A nutrunner spindle measures torque with strain gauges on a thin neck. This part shields the outward half of that neck and carries the amplifier's case. Distances run rearward from the mounting flange's rear face.

- Front seat: a 44 mm land from 0 to 12, with M3 threads at 6, at 45 degrees either side of outward.
- Behind it: the 30 mm neck; gauges and wires stand up to 18 mm from the axis.
- A boss that twists slightly under torque begins at 34. No torque may pass through this part.
- A matching half shell closes the other side; sealant fills a 1.2 mm split between them.
- Amplifier case: underside of 32 mm radius about the axis, 40 mm wide, held by M3 screws on the outward centreline at 7 and 23.
- The gauge lead passes outward at 15.5 with its plug fitted, 5.7 mm across the diagonal. A slit silicone sleeve, 6.5 mm outside, then shuts the hole round the lead.
- Oil mist; 400 a year.

The gauges need a stiff shield that leaves the twisting boss alone. I mill it from 6061 and anodise it black.

Only a 10 mm collar at the front touches the 44 mm land, and two M3 screws hold it there. Behind the collar the bore opens to 50 mm, which clears the wires and leaves a 2.5 mm wall. The shell is 31 mm long and stops 1.5 mm short of the boss, so that soft sealant and not metal bridges the gap.

On the outward side a saddle rises to 32 mm radius, 40 mm wide and 26 mm long, to match the case's underside. It gives the case's screws threaded holes at least 7 mm deep, where the plain wall would give 2.5. Radii of 5.5 mm round its edges and blend it into the round shell.

The lead hole is 6 mm, so the 5.7 mm plug passes and the 6.5 mm sleeve is squeezed tight. The cover screws' heads sit in 6.5 mm counterbores with 2.2 mm of metal beneath them.

The part in CadQuery (millimetres):

```python
"""Saddle cover. z = 0 is its front end, 1.5 mm behind the mounting flange's rear face; z runs rearward and x outward.

Names that end in _AT are stations from the flange's front face, which lies 13 mm ahead of its rear face.
"""

import cadquery as cq

CLEARANCE_HOLE = {2: 2.2, 2.5: 2.9, 3: 3.4, 4: 4.5, 5: 5.5, 8: 9}
LAND_D = 44
COVER_AT, COVER_LEN, COVER_D, COVER_BORE, COVER_COLLAR, COVER_SPLIT = 14.5, 31, 55, 50, 10, 1.2
COVER_SCREW_AT = 19
COVER_SCREW_SEAT = 24.2
COVER_COUNTERBORE = 6.5
SADDLE_R, SADDLE_LEN, SADDLE_BLEND = 32, 26, 5.5
GAUGE_HOLE_AT, CASE_SCREWS_AT = 28.5, (20, 36)
BUSH_HOLE = 6
CASE_WIDTH = 40


def radial(angle):
    """A workplane touching the saddle's round face, with its normal pointing outward and its y along the part."""
    return cq.Workplane("YZ").transformed(rotate=(0, angle, 0)).workplane(offset=SADDLE_R)


saddle = (
    cq.Workplane("XY")
    .circle(SADDLE_R)
    .extrude(SADDLE_LEN)
    .intersect(cq.Workplane("XY").box(COVER_D, CASE_WIDTH, SADDLE_LEN, centered=(False, True, False)))
    .union(cq.Workplane("XY").circle(COVER_D / 2).extrude(SADDLE_LEN))
    .edges("|Z")
    .filter(lambda e: abs(e.Center().y) > CASE_WIDTH / 2 - 1)
    .fillet(SADDLE_BLEND)
)

cover = (
    cq.Workplane("XY")
    .circle(COVER_D / 2)
    .extrude(COVER_LEN)
    .union(saddle)
    .cut(cq.Workplane("XY").circle(LAND_D / 2).extrude(COVER_LEN))
    .cut(cq.Workplane("XY", origin=(0, 0, COVER_COLLAR)).circle(COVER_BORE / 2).extrude(COVER_LEN - COVER_COLLAR))
    .intersect(
        cq.Workplane("YZ", origin=(COVER_SPLIT / 2, 0, 0)).rect(2 * COVER_D, 3 * COVER_LEN).extrude(SADDLE_R)
    )
)

for angle in (45, -45):
    cover = (
        cover.copyWorkplane(radial(angle))
        .pushPoints([(0, COVER_SCREW_AT - COVER_AT)])
        .cboreHole(CLEARANCE_HOLE[3], COVER_COUNTERBORE, SADDLE_R - COVER_SCREW_SEAT, SADDLE_R / 2)
    )

cover = (
    cover.copyWorkplane(radial(0))
    .pushPoints([(0, station - COVER_AT) for station in CASE_SCREWS_AT])
    .hole(3, SADDLE_R / 2)
    .copyWorkplane(radial(0))
    .pushPoints([(0, GAUGE_HOLE_AT - COVER_AT)])
    .hole(BUSH_HOLE, SADDLE_R / 2)
)

result = cover
```
